When power fails, a pin must catch a robot's motor shaft through this part, before the joint has sagged 0.7°; the shaft turns 101 times as fast as the joint. The part turns on a 23 mm shaft, clamped with 190 N between two dry bronze washers of 35 mm diameter, so that it slips at up to 1.9 N m. The pin stands parallel to the shaft, 29 mm from its axis. Its 5.9 mm head rises 2.5 mm from a rest position 0.4 mm below the part's underside, and its 2 mm stem always stands in the part's plane. The shaft runs at 3,030 rpm, and 12,000 parts are needed a year.

Six arms let the shaft turn at most 60° before one meets the pin, which is 0.6° at the joint. The gaps between the tips are about 25 mm, so the 5.9 mm head has ample room to rise.

The arms end at a radius of 27.6 mm. That clears the pin's stem by 0.4 mm and still overlaps the raised head by about 1.6 mm. At 2.5 mm thick, the star meets 2.1 mm of the head's height.

Slipping at 1.9 N m puts about 72 N on an arm. The arms taper from 8 to 3.5 mm with 2.5 mm root fillets, and bending there is under 30 MPa. Repeated blows and wear matter more, so I blank the star from 42CrMo4, harden it and grind the faces flat for even friction. The round hub matches the 35 mm washers, and the 23.2 mm bore runs free on the shaft.

The model, in build123d:

```python
"""Large brake star. Once the pin has caught an arm, it slips between two dry bronze washers under the disc spring (190 N, 48 N). With the gear's losses
and any friction from 0.15 to 0.35, that is at 112 to 262 N m of a large joint and 19 to 44 of a small one: over the rated torque,
and under the 284 and 54 that the gears bear for a moment"""

import math
from types import SimpleNamespace
from build123d import *

def sin(a):
    return math.sin(math.radians(a))


def cos(a):
    return math.cos(math.radians(a))


def evenly(count, first=0):
    return [first + 360 * k / count for k in range(count)]


def circle_of(radius, angles):
    return [(radius * cos(a), radius * sin(a)) for a in angles]


SHOULDER_HEIGHT = 89.2
UPPER_OFFSET = 135.85
WRIST_STEP = 94.65
RATIO = 101
EFFICIENCY = 0.75
FOOT_HEIGHT, WRIST_PORT_HEIGHT = 20, 48
JOINT_SIZES = dict(
    name=("Large", "Small"),
    seam_r=(58, 37.5), barrel_r=(58.6, 38), blend=(16, 11),
    port_z=(SHOULDER_HEIGHT - FOOT_HEIGHT, WRIST_PORT_HEIGHT),
    port_x=(UPPER_OFFSET - SHOULDER_HEIGHT + FOOT_HEIGHT, WRIST_STEP - WRIST_PORT_HEIGHT),
    rim_z=(106, 73), slant=(21, 20),
    # the seam: bright rim, keyhole plate, gap for the spanner, the housing's nose, the start of its skin
    bright=(3.5, 2.5), keyhole_t=(4.5, 3.5), nose_z=(8.2, 6.3), skin_z=(9.5, 7.5), nose_r=(56.2, 35.95),
    scarf_gap=(2, 1.2),  # the slide ring's slit, into which it grows when warm
    pilot_r=(46, 27), pilot_h=(4, 4), hub_h=(6, 5), align_angle=(15, 0),
    bolt=(4, 3), link_length=(12, 10), link_r=(51, 31.5), keyhole_d=(8.5, 6.8), twist=(9, 12),
    port_angles=(evenly(12), [a for a in evenly(10) if a % 180]),
    # strain wave gear
    gear_size=(25, 14), gear_r=(55, 35), spline_r=(42.5, 25), pitch_r=(32, 18), race_r=(45, 27), output_seal_r=(46.5, 28),
    spline_z=(11, 8.5), inner_z=(21, 15), outer_z=(22, 17), hat_z=(37, 29.5), shoulder_z=(40, 32),
    gear_bolt_r=(51, 32), gear_bolts=(12, 8), output_bolt_r=(38.5, 22), output_bolts=(16, 8), gear_bolt_length=(25, 20), sunk_z=(3, 2),
    cord=(1, 0.8), spline_ring=(67, 37.5), hat_ring=(94, 57.5),  # its two O-rings: their thickness and bores
    # the casting's inside
    wall=(3.4, 3), rib_r=(3.3, 3), rib_draft=(1, 1.4),
    room_r=(54.2, 34.3), web_z=(44, 36), ledge_z=(45.5, 38), ledge_r=(47, 29.5), sleeve_r=(37.5, 27.8), sleeve_z=(84, 56),
    # motor and shaft
    stator_r=(34, 25), gap_r=(21.5, 15.5), stack_z=(52, 43), stack=(26, 8), lead_angle=(24, 22),
    bearing=("6805", "6802"), journal=(25, 15), bearing_d=(37, 24), bearing_w=(7, 5), inner_ring_d=(28.8, 17.9),
    shaft_bore=(19, 11), shaft_d=(28, 17), collar_r=(16, 10.5), seal_d=(38, 25), seal_w=(5, 4), front_seal_d=(32, 21), front_seal_w=(4, 3),
    key=(3, 2), key_length=(8, 6),  # DIN 6885 A
    tube_d=(17, 10), tube_bore=(14, 8), tube_bearing=("F6703", "F6700"), tube_bearing_d=(23, 15),
    liner_bore=(11.5, 6), liner_bell=(2.5, 1.8),  # the liner of the tube's rear mouth
    # cooling plate, brake, board and encoder bracket
    plate_r=(53.5, 34), plate_rim_r=(46, 27), plate_z=(89, 60), flat_x=(41, 26), rim_gap=(50, 25),
    plate_bolt_r=(39.5, 30.5), plate_angles=(evenly(4, 45), (95, 145, 215, 265)),
    # the brake's clutch: the shaft's tail and its flats, the friction washers, the disc spring (thickness, free and fitted height), a DIN 471 circlip
    tail_d=(23, 14), flats=(21.4, 12.8), washer_d=(35, 24), disc_spring=((0.55, 1.35, 0.85), (0.35, 0.8, 0.5)),
    groove_d=(22, 13.4), circlip_t=(1.2, 1), star_arm=((8, 3.5), (5.5, 3)), hub_screw_angle=(245, 270),
    brake_r=(29, 20), brake_angle=(90, 120), magnet_r=(15, 10.5), clip_r=(21, 14.5), clip_angle=(-90, -120), clip_h=(14, 11), bundle=(3.2, 2.2),
    post_r=(50, 30.5), post_angles=(evenly(4, 45), evenly(3, 60)), post_h=(5, 10), cap_posts=((20, 7, 7, 20), (10, 10, 10)),
    # the board's sockets from J1 on (x, y, turn): the wires come through the axis on one side, and through the port on the other
    plugs=("Micro-Fit", "XH"), power_pins=(("+48V", "GND") * 2, ("+48V", "GND")),
    sockets=({"axis power": (9, -39, 0), "axis data": (-3, -41, 0), "port power": (33, -16, 90), "port data": (36, -24, 90),
              "motor": (34.5, 12, 90), "encoder": (-37, 0, 90), "wrist power": (-15, -39, 0)},
             {"axis power": (-9.5, -22.5, 0), "axis data": (-17, -20.5, 0), "port power": (20.5, -13.5, 90), "port data": (21.2, -20.2, 0),
              "motor": (21, 7, 90), "encoder": (-23.5, -13, 0)}),
    # where the port's wires rise past the board, and the free lengths: through the joint, motor and encoder leads, power and data branches
    fork=((47, -12, 104), (30.5, -8, 74)), through=((149, 144), (116, 113)), leads=((80, 15), (62, 22)), lead_gauge=(16, 22), lead_pitch=(2.1, 1.2),
    branches=({"axis": (29, 30), "port": (41, 24)}, {"axis": (19, 25), "port": (29, 26)}),
    # the cap above its bead, row by row (radius, height on the axis, slant): wall, rounded edge, crown
    cap_rows=([(58.8, 110, 21), (56.2, 120.5, 13.5), (55, 124, 12), (52.8, 127, 11),
               (49.6, 129.2, 10.3), (46, 130.2, 10), (32, 131.4, 10), (18, 132.1, 10), (4, 132.4, 10)],
              [(38.3, 78, 20), (36.6, 95, 3), (35.8, 97.8, 2.6), (34.2, 100, 2.3),
               (31.9, 101.6, 2), (29, 102.4, 2), (20, 103.4, 2), (11, 104, 2), (3, 104.2, 2)]),
    rated=(108, 11), peak=(150, 28),  # N m: the gear's limit for mean torque, and the controller's limit
    motor_torque=(1.5, 0.27), torque_constant=(0.135, 0.09),  # N m, N m/A
)
LARGE, SMALL = (SimpleNamespace(**{key: pair[k] for key, pair in JOINT_SIZES.items()}) for k in (0, 1))
BOARD_T = 1.6
BRACKET_T = 2
STAR_T = 2.5
WASHER_T = 1
PIN_STEM = 2
for j in (LARGE, SMALL):
    j.link_angles = [a for a in j.port_angles if a % 180]  # no spanner reaches the two places in the crotch
    j.link_depth = j.link_length - j.keyhole_t + 1.1
    j.plate_bolts = circle_of(j.plate_bolt_r, j.plate_angles)
    j.front_z = j.spline_z - 1 - j.bearing_w
    j.rear_z = j.plate_z - 2 - j.bearing_w
    j.front_seal_z = j.front_z - 0.5 - j.front_seal_w
    j.key_z = (j.spline_z - 1 + j.inner_z) / 2
    j.clutch_z = j.plate_z + 0.5
    j.star_z = j.clutch_z + WASHER_T
    j.spring_z = j.star_z + STAR_T + WASHER_T
    j.circlip_z = j.spring_z + j.disc_spring[2]
    j.board_z = j.plate_z + 12
    j.board_top = j.board_z + BOARD_T
    j.bracket_z = j.board_top + j.post_h
    j.bracket_top = j.bracket_z + BRACKET_T
    j.tube_end = j.bracket_top + 5
    j.reader_x = -j.magnet_r - 4.5
    j.disc_r = j.brake_r - 4
    j.shaft_span = (j.front_seal_z + 0.8, j.board_z - 0.7)
    j.disc_screw_z = j.shaft_span[1] - 1.7
    j.mouth_z = -j.hub_h - 2
    j.amps = round(j.rated / (RATIO * EFFICIENCY * j.torque_constant), 1)


def inside_corners(sketch):
    """The re-entrant corners of an outline, which a cutter or a die leaves round."""
    face = sketch.face()
    return [v for v in face.vertices() if sum(face.is_inside((v.X + x, v.Y + y)) for x, y in circle_of(0.1, evenly(24, 1))) > 13]


def star_outline(j):
    hub, tip, (root, end) = j.washer_d / 2, j.brake_r - PIN_STEM / 2 - 0.4, j.star_arm
    with BuildSketch() as star:
        Circle(hub)
        with PolarLocations(0, 6):
            Polygon((hub - 1, -root / 2), (tip, -end / 2), (tip, end / 2), (hub - 1, root / 2), align=None)
        fillet(inside_corners(star), 2.5)
        fillet([v for v in star.vertices() if math.hypot(v.X, v.Y) > tip], 0.8)
    return star.sketch


j = LARGE

with BuildPart() as star:
    extrude(star_outline(j), STAR_T)
    Hole(j.tail_d / 2 + 0.1)

result = star.part
```
